Fingers must be kept out of a motor's cooling fan, with as little loss of air as possible. The guard lies flat on the outside of a sheet-metal end wall, 1 mm thick, with a round opening of 114 mm; the fan's axis is the datum.

The wall has four M4 threads on a 66 mm radius, at top, bottom and both sides. Between them, on the diagonals, the fan's own screw heads stand on a 74.1 mm radius and are 7 mm across; leave them reachable. The fan's hub is 52 mm across, and its blades turn 3.5 mm behind the outer face of the wall.

The guard has to meet ISO 13857 for fingertips. It sees workshop air and the odd knock, but carries no other load. 3,000 are needed each year.

The blades are only 3.5 mm behind the guard, and that decides the openings. ISO 13857 allows slots up to 4 mm from a distance of 2 mm, but asks for 10 mm as soon as they are wider. So the slots are cut 4 mm wide; paint narrows them.

Seven rings of them, 6 mm apart, leave bars of 2 mm. The outermost slot ends at radius 57, the edge of the opening. The middle stays closed to a radius of 17 mm, which lies wholly in front of the hub and costs little air. In all about 60 cm² is open, 58% of the hole. Four spokes, 4 mm wide, tie the rings together and run toward the screws.

The disc is 124 mm across, so it laps the wall by 5 mm and stays clear of the fan's screw heads. Four ears reach out to the M4 threads. Being flat, it is laser-cut from 2 mm DC01 and painted.

A knock or a firm thumb decides the thickness. The longest bars run 78 mm from spoke to spoke; a push of 50 N, shared by three of them, bends each with about 17 N x 78 mm / 8 = 166 N mm, which is 125 MPa in a bar 2 mm wide and 2 mm thick. DC01 yields at 140 to 280 MPa, so even the softest sheet springs back, if only just. At 1 mm the stress would be four times as high, 500 MPa, and the bars would stay bent toward the blades, with slots wider than 4 mm. The thicker sheet costs no open area.

The part in CadQuery (millimetres):

```python
"""Grille."""

import math
import cadquery as cq

GRILLE_D, GRILLE_T, GRILLE_SCREW_R, GRILLE_EAR_R = 124, 2, 66, 5.5  # at 1 thick, a thumb would bend the bars for good
GRILLE_FIRST_R, GRILLE_PITCH, GRILLE_SLOT, GRILLE_RINGS, GRILLE_SPOKE = 19, 6, 4, 7, 4


def polar(r, degrees):
    return r * math.cos(math.radians(degrees)), r * math.sin(math.radians(degrees))


GRILLE_SCREWS = [polar(GRILLE_SCREW_R, a) for a in (0, 90, 180, 270)]


def grille_slot(r):
    """One of the four slots of a ring, between two spokes."""
    clear = math.degrees(math.asin((GRILLE_SPOKE + GRILLE_SLOT) / 2 / r))
    inner, outer = r - GRILLE_SLOT / 2, r + GRILLE_SLOT / 2
    return (
        cq.Workplane("XY")
        .moveTo(*polar(inner, clear))
        .threePointArc(polar(inner, 45), polar(inner, 90 - clear))
        .tangentArcPoint(polar(outer, 90 - clear), relative=False)
        .threePointArc(polar(outer, 45), polar(outer, clear))
        .tangentArcPoint(polar(inner, clear), relative=False)
        .close()
        .extrude(GRILLE_T)
    )


part = cq.Workplane("XY").circle(GRILLE_D / 2).extrude(GRILLE_T)
for angle in (0, 90):
    part = part.union(
        cq.Workplane("XY")
        .slot2D(2 * (GRILLE_SCREW_R + GRILLE_EAR_R), 2 * GRILLE_EAR_R, angle)
        .extrude(GRILLE_T)
    )
part = (
    part.edges("|Z")
    .filter(lambda e: abs(math.hypot(e.Center().x, e.Center().y) - GRILLE_D / 2) < 0.01)
    .fillet(2)
)
for k in range(GRILLE_RINGS):
    slot = grille_slot(GRILLE_FIRST_R + k * GRILLE_PITCH)
    for angle in (0, 90, 180, 270):
        part = part.cut(slot.rotate((0, 0, 0), (0, 0, 1), angle))

result = (
    part.faces(">Z")
    .workplane(origin=(0, 0, 0))
    .pushPoints(GRILLE_SCREWS)
    .hole(4.5)
)
```
